This plate is the inner half of a clevis that takes a tractor's lower link on a subsoiler. All positions are from the beam's front apex, at its underside. At the plate, the beam's front face is 90 mm back, swept 13.5°, and its top is 100 mm up. The 28 mm link pin sits 160 mm ahead, either 76 mm below or 10 mm above the datum, in holes of 28.7 to 29.03 mm. An M20 bolt for the mast goes 132 mm ahead and 103 mm up, and a 70 mm square tube meets the inner face, 0 to 70 mm ahead and 30 to 100 mm up. A stone strike pulls the lower pin hole forward with 45 kN and the mast bolt upward with 30 kN. 600 a year.

Both loads bend the plate the same way where it meets the beam, so it needs depth there. I cut it from 15 mm S355 by laser, 368 mm long and 255 mm high, with a notch that hooks it over the beam. It bears on the front face and runs 60 mm back along the top.

At the front face the section is 140 mm deep (49,000 mm³). The moment is 45 × 0.146 + 30 × 0.222 = 13.2 kN m, giving about 290 MPa with the direct pull. That leaves little margin in S355, and the weld's lower end must be proof-loaded.

A 3 mm radius relief in the notch clears the beam's edge. The square-cut edge leaves a wedge against the swept wall, which the weld fills. The 29 mm pin holes are drilled in line after welding, because heat would pull them out of line.

The part in CadQuery (millimetres):

```python
"""Inner hitch plate."""

import math
import cadquery as cq

SWEEP = 13.5
BOX_H = 100
PLATE_T = 15
LOWER_SPAN = 825
BALL_W = 45
LOWER_HOLE = 29
CLEVIS_GAP = 67
OUTER_X = LOWER_SPAN / 2 + BALL_W  # the balls bear on the outer plates
INNER_X = OUTER_X - CLEVIS_GAP - PLATE_T
HITCH_FRONT, HITCH_TAIL, HITCH_TOP, HITCH_BOTTOM, HITCH_SOLE = -218, 150, 140, -115, 115
HITCH_Y, HITCH_Z = -160, (-76, 10)
CORNER_R = 8
RELIEF_R = 3  # clears the box's edge
MAST_FOOT = (-132, 103)
HOLE = {12: 13, 16: 17, 20: 21}


def tan(angle):
    return math.tan(math.radians(angle))


x = INNER_X
bolts = [MAST_FOOT]

notch = x * tan(SWEEP)
outline = [
    (HITCH_FRONT, HITCH_BOTTOM),
    (HITCH_FRONT + HITCH_SOLE, HITCH_BOTTOM),
    (notch, 0),
    (notch, BOX_H),
    (HITCH_TAIL, BOX_H),
    (HITCH_TAIL, HITCH_TOP),
    (HITCH_FRONT, HITCH_TOP),
]

result = (
    cq.Workplane("XY")
    .polyline(outline)
    .close()
    .extrude(PLATE_T)
    .edges("|Z")
    .filter(lambda e: e.Center().x < 0)
    .fillet(CORNER_R)
    .pushPoints([(notch, BOX_H)])
    .circle(RELIEF_R)
    .cutBlind(PLATE_T)
    .pushPoints([(HITCH_Y, z) for z in HITCH_Z])
    .circle(LOWER_HOLE / 2)
    .cutBlind(PLATE_T)
    .pushPoints(bolts)
    .circle(HOLE[20] / 2)
    .cutBlind(PLATE_T)
)
```
